Under a survey drone, the sensor floats on four rubber dampers. This part hangs from the belly on posts, and the dampers stand on it. The sensor's coupling passes down through it.

Positions in mm from the drone's centre, x to the right as seen from in front (the drone's own left), y aft:
- Posts: M3, 6 diameter, at (±50, -50) and (±50, 76).
- Dampers: 16 diameter, M3 from below, at (±27, -48) and (±27, 32).
- Coupling: 28 diameter at (0, -8). It sways, and needs at least 5 of free space all round.
- Load: 50 N downward, shared by the dampers.
- A safety wire for the sensor, 0.8 thick, must find two anchor points on the +x side, near the rear post.
- Keep it light; 100 a year are needed.

All the fixings lie in one plane, so a flat plate does the job. I cut it by laser from 2 mm 7075, with no bends and only clearance holes.

Each side works as a beam between its front and rear posts. With 12.5 N on each damper, the rear post takes about 8 N. The narrowest loaded strip, beside the rear opening, sees roughly 250 N mm, which gives about 20 MPa. There is room to remove metal, so the sides draw in to 80 mm between the posts, and a 56 x 24 mm window lightens the rear.

The coupling's opening is 40 mm, which leaves 6 mm round it. About 20 mm of plate remains on each side.

The dampers and posts use 3.4 mm holes. Two 2 mm holes at (42, 52) and (42, 77) take the safety wire. The corners are rounded at 5 to 6 mm.

The model, in build123d:

```python
"""Hanger plate. Hangs under the belly; the dampers stand on it."""

from build123d import *

NECK_Y = -8
HANGERS = [(x, y) for x in (-50, 50) for y in (-50, 76)]
MOUNT_T = 2
DAMPERS = [(x, NECK_Y + y) for x in (-27, 27) for y in (-40, 40)]
BARREL_D = 28
LANYARD_HOLES, LANYARD_HOLE = [(42, 52), (42, 77)], 2  # the sensor's safety wire hangs from the hanger plate
THREAD = {2.5: (0.45, 2.05, 2.9), 3: (0.5, 2.5, 3.4), 4: (0.7, 3.3, 4.5)}
DOWN = (Align.CENTER, Align.CENTER, Align.MAX)


def outline(points, plane=Plane.XY, inset=0, radius=0):
    """A polygon on a plane, drawn in by inset, its corners rounded."""
    with BuildSketch(plane) as sketch:
        Polygon(*points, align=None)
        if inset:
            offset(amount=-inset, kind=Kind.INTERSECTION)
        if radius:
            fillet(sketch.vertices(), radius)
    return sketch.sketch


def both_sides(points):
    """The whole outline from its half on +x."""
    return list(points) + [(-x, y) for x, y in reversed(points) if x]


def level(z):
    return Plane.XY.offset(z)


def bore(plane, points, d, depth):
    """Flat-bottomed holes that go from a plane into the piece."""
    with Locations(plane), Locations(*points):
        Cylinder(d / 2, depth, align=DOWN, mode=Mode.SUBTRACT)


(_, front), (x, rear) = HANGERS[0], HANGERS[-1]
with BuildPart() as part:
    with BuildSketch():
        add(outline(both_sides([(x + 6, front - 8), (x + 6, front + 10), (40, -22), (40, 36), (x + 6, rear - 12), (x + 6, rear + 6)]), radius=5))
        with Locations((0, NECK_Y)):
            Circle(BARREL_D / 2 + 6, mode=Mode.SUBTRACT)
        with Locations((0, 58)):
            RectangleRounded(56, 24, 6, mode=Mode.SUBTRACT)
    extrude(amount=MOUNT_T)
    bore(level(MOUNT_T), HANGERS + DAMPERS, THREAD[3][2], MOUNT_T)
    bore(level(MOUNT_T), LANYARD_HOLES, LANYARD_HOLE, MOUNT_T)

result = part.part
```
